The forefinger works a spray pump through this trigger, in the front of a loop handle. Datum: the trigger's pivot, x to the rear, z up, y across, in mm.

The handle's slot is 14.6 wide and reaches down to z = -39.5. Inside, bosses face each other 14.4 apart, with 4.2 mm pivot holes. The two housing halves close from both sides onto the trigger.

Behind it waits the nose of a rocking link, 6.4 wide, at x = 5.5, z = -24. The link's own pivot is at (10.5, -44). The nose must be pushed back about 7 mm and resists with up to 17 N; it also returns the trigger. Housing ribs end the pull at 17°. The finger should feel 25 N at most.

It gets wet with cleaner. We build 100,000 a year.

The finger rests about 25 mm below the pivot. The link is met 24 mm below it and slides to 26 mm during the pull, so at most 17 x 26 / 25 = 18 N is felt before friction. Over 17° the tip moves about 11 mm.

ABS suits a part that is seen and touched. The trigger is 14 mm wide and 36.5 mm long below its pivot, with a curved front, rounded corners in side view and flat bevels of about 1.5 mm along the edges of both sides. It is parted on its middle plane, and a slide hollows it from behind to keep the walls even.

One rib stays in the hollow, about 2 mm thick and flush with the trigger's back. It bears on the link's nose.

The 4 mm axle is moulded on and reaches 9.3 mm to each side. Its ends are chamfered to find the holes as the housing closes, and cored to avoid a thick section.

CAD program (CadQuery, mm):

```python
"""Trigger."""

import math
import cadquery as cq

DRAFT = 0.6
TRIGGER_SHAPE = [(2.7, 3, 2.5), (-3, 3, 2.5), (-6.8, -19, 40), (-11.6, -34.5, 3), (5.5, -36.5, 2), (5.5, -22, 20), (2.7, -12, 10)]
TRIGGER_W = 14
PIVOT_R = 2


def outline(corners, grow=0.0, z=0.0):
    """A closed wire through corners (x, y, radius), grown outward."""
    points = [cq.Vector(c[0], c[1], z) for c in corners]
    hand = math.copysign(1, sum(p.cross(q).z for p, q in zip(points, points[1:] + points[:1])))
    ends, edges = [], []
    for i, (p, corner) in enumerate(zip(points, corners)):
        a = (p - points[i - 1]).normalized()
        b = (points[(i + 1) % len(points)] - p).normalized()
        p = p + cq.Vector(a.y + b.y, -a.x - b.x, 0) * (hand * grow / (1 + a.dot(b)))
        radius = max(corner[2] + math.copysign(1, hand * a.cross(b).z) * grow, 0.25) if any(corner[2:]) else 0
        run = radius * (a - b).Length / (a + b).Length
        ends.append((p - a * run, a, p + b * run, radius))
    for (start, way, end, radius), following in zip(ends, ends[1:] + ends[:1]):
        if radius:
            edges.append(cq.Edge.makeTangentArc(start, way, end))
        edges.append(cq.Edge.makeLine(end, following[0]))
    return cq.Wire.assembleEdges(edges)


def stack(corners, stages, plane="XZ"):
    """An outline lofted through stages of (height, growth)."""
    solid = cq.Solid.makeLoft([outline(corners, grow, z) for z, grow in stages], True)
    return cq.Workplane(obj=solid.moved(cq.Plane.named(plane).location))


def prism(corners, start, end, plane="XZ"):
    """An extrusion that narrows toward its end."""
    return stack(corners, [(start, 0), (end, -abs(end - start) * math.tan(math.radians(DRAFT)))], plane)


def rect(x0, x1, y0, y1, radius=0):
    return [(x0, y0, radius), (x1, y0, radius), (x1, y1, radius), (x0, y1, radius)]


def trigger_pocket():
    # bears on the link
    rib = (
        cq.Workplane("XY", origin=(0, 0, -28))
        .polyline([(-14, 1.15), (7, 0.9), (7, -0.9), (-14, -1.15)])
        .close()
        .extrude(8)
        .intersect(stack([(-14, -27.7), (5.5, -27.2, 1), (5.5, -20.5, 1), (-14, -20)], [(-2, 0), (2, 0)]))
    )
    return (
        prism(rect(-4.6, 4.6, -33.7, -2.8, 1.2), 25, -14, "YZ")
        .union(prism(rect(-3.9, 3.9, -38, -30), 25, -5, "YZ"))
        .intersect(stack([(-1.5, -2), (-4.9, -19.4, 40), (-10.5, -39), (60, -39), (60, -2)], [(-6, 0), (6, 0)]))
        .cut(rib)
    )


def axle(half):
    """A pivot across the housing, chamfered to find its holes as the shells close."""
    return (
        cq.Workplane("XZ", origin=(0, half, 0))
        .circle(PIVOT_R)
        .extrude(2 * half)
        .edges("%CIRCLE")
        .chamfer(0.5)
    )


def pivot_bore(radius, half):
    """A bore that narrows from both ends toward the middle."""
    waist = radius - half * math.tan(math.radians(DRAFT))
    return (
        cq.Workplane("XY")
        .polyline([(0, -half), (radius, -half), (waist, 0), (radius, half), (0, half)])
        .close()
        .revolve(360, (0, 0, 0), (0, 1, 0))
    )


trigger = (
    stack(TRIGGER_SHAPE, [(-TRIGGER_W / 2, -1.6), (1.6 - TRIGGER_W / 2, -0.06), (0, 0), (TRIGGER_W / 2 - 1.6, -0.06), (TRIGGER_W / 2, -1.6)])
    .union(axle(9.3))
    .cut(trigger_pocket())
    .cut(pivot_bore(0.95, 9.3))
)

result = trigger
```
